The glass of an underwater lamp, 55 mm in diameter and 8 mm thick, needs a part that keeps it in its seat on deck and in shallow water; at depth the sea holds it there, and an O-ring in the lamp's body seals its rim. Measured forward from the shoulder of the lamp's 69 mm head, the glass's outer face is at 14 mm, and the body offers a male M64 × 1.5 thread that ends just short of it. Leave the 51 mm reflector opening clear, allow for sea water and for changing the glass without special tools, and plan for 60 a year.

Since the sea presses the glass inward, the bezel never carries the depth's load. It only has to stop the glass from falling out. A screwed ring does that with one part and no small screws.

It is turned from 6061 bar, parted off and black anodised, like any short ring at this number. The outside is 69 mm, flush with the head, and the length is 17 mm: 14 mm to reach the glass and a 3 mm lip in front of it. The lip's opening is 51 mm, so it overlaps the glass by 2 mm all round and leaves the reflector free. Its front edge is chamfered 1.5 mm toward the beam.

The M64 × 1.5 thread is 11 mm long. A 3 mm relief behind it lets the tool run out and the lip come down to the glass. The wall outside the relief is 2.3 mm, enough for a hand-tightened ring.

The model, in build123d:

```python
"""Lamp bezel. z points forward along the beam, and the shoulder of the lamp's head is at z = 33."""

from build123d import *

LEAD = 0.5
CAP_RELIEF = 3
LAMP_CONE = (10, 33)
LAMP_HEAD_D = 69
LAMP_FRONT = 50
LAMP_WINDOW = 51
LAMP_THREAD = 64
LENS_T = 8
LENS_AT = 39


def outline(corners, plane=Plane.XY):
    """A closed sketch through corners (u, v) or (u, v, radius)."""
    with BuildSketch() as sketch:
        with BuildLine():
            Polyline([c[:2] for c in corners], close=True)
        make_face()
        for u, v, radius in (c for c in corners if len(c) > 2):
            fillet(sketch.vertices().sort_by_distance((u, v, 0))[0], radius)
    face = sketch.face()
    return plane * (face if face.normal_at().Z > 0 else -face)


def half_section(corners):
    """The sketch of a turned piece through corners (r, z) or (r, z, chamfer)."""
    points = []
    for before, corner, after in zip(corners[-1:] + corners, corners, corners[1:] + corners[:1]):
        here = Vector(corner[:2])
        points += [here + (Vector(n[:2]) - here).normalized() * corner[2] for n in (before, after)] if len(corner) > 2 else [here]
    return outline([(p.X, p.Y) for p in points], Plane.XZ)


crest, rim, start = LAMP_THREAD / 2, LENS_AT + LENS_T, LAMP_CONE[1]
with BuildPart() as bezel:
    revolve(half_section([(LAMP_HEAD_D / 2, start, LEAD), (LAMP_HEAD_D / 2, LAMP_FRONT, 2), (LAMP_WINDOW / 2, LAMP_FRONT, 1.5), (LAMP_WINDOW / 2, rim),
                          (crest + 0.2, rim), (crest + 0.2, rim - CAP_RELIEF), (crest, rim - CAP_RELIEF), (crest, start)]), Axis.Z)

result = bezel.part
```
